The ends of a drone's landing skids need something soft between metal and ground, 800 pieces a year. The skid is an 18 mm tube. Measured from its middle, a leg fitting ends at 78 mm and reaches 11.5 mm below the tube's axis; the tube ends at 247 mm, where a plug with a 24 mm head closes it. The fitting mustn't touch flat ground. Each piece carries a quarter of 27 kg at rest and up to about 750 N in a hard landing, on stones and wet soil. It should go on by hand and stay put.

Foam tube is sold by length, so the sleeve is simply cut to 169 mm and fills the whole space from leg fitting to skid end. Fitting and plug then stop it from creeping along the tube.

The bore is 17 mm. Stretched over the 18 mm skid it grips by itself, without glue, and a torn one can be pulled off and replaced. Soapy water lets the firm foam slide on by hand; once that has dried, the sleeve stays put.

The outside is 32 mm. That puts the ground 16 mm below the tube's axis, and the leg fitting 4.5 mm clear of it before the foam is loaded. The 7.5 mm wall softens ordinary touchdowns. On a stone it can still be squeezed nearly flat, so the tube has to be strong enough without its help.

The foam is a firm closed-cell EVA that takes at least 0.3 MPa when squeezed by 25%. A soft one would be squeezed nearly flat in the hardest landings, and that fails the brief: the leg fitting reaches 2.5 mm lower than the tube, so it strikes flat ground as soon as less than 2.5 mm of foam is left between tube and ground.

Beside the fitting the foam may therefore sink 4 mm under 750 N, which leaves the fitting 0.5 mm clear. I estimate that the skid's end bends up by 3 mm under that load, so the foam sinks only 1 mm there, and 2.5 mm on average. It then bears on a flat about 17 mm wide and 169 mm long, or 2,900 mm², and is squeezed by about 23% on average over it. At that squeeze the firm foam takes 0.28 MPa, which makes 800 N. The margin is thin, so before the lot is cut, press one at 750 N on its skid, with fitting and leg in place, to see that the fitting stays clear.

The model, in CadQuery:

```python
"""Skid sleeve, before it is stretched on. z runs outward along the skid; z = 0 is the end at the leg fitting, 78 mm from the skid's middle.

Firm closed-cell EVA foam, at least 0.3 MPa at 25% squeeze, keeps the leg fitting off the ground.
"""

import cadquery as cq

LEG_D = 18
SKID_L = 494
FOAM_D = 32
LEG_Y = 66
FOAM_WALL = (FOAM_D - LEG_D + 1) / 2  # stretched onto the skid
TEE_W = 24
FOAM_L = SKID_L / 2 - LEG_Y - TEE_W / 2

result = (
    cq.Workplane("XY")
    .circle(FOAM_D / 2)
    .circle(FOAM_D / 2 - FOAM_WALL)
    .extrude(FOAM_L)
)
```
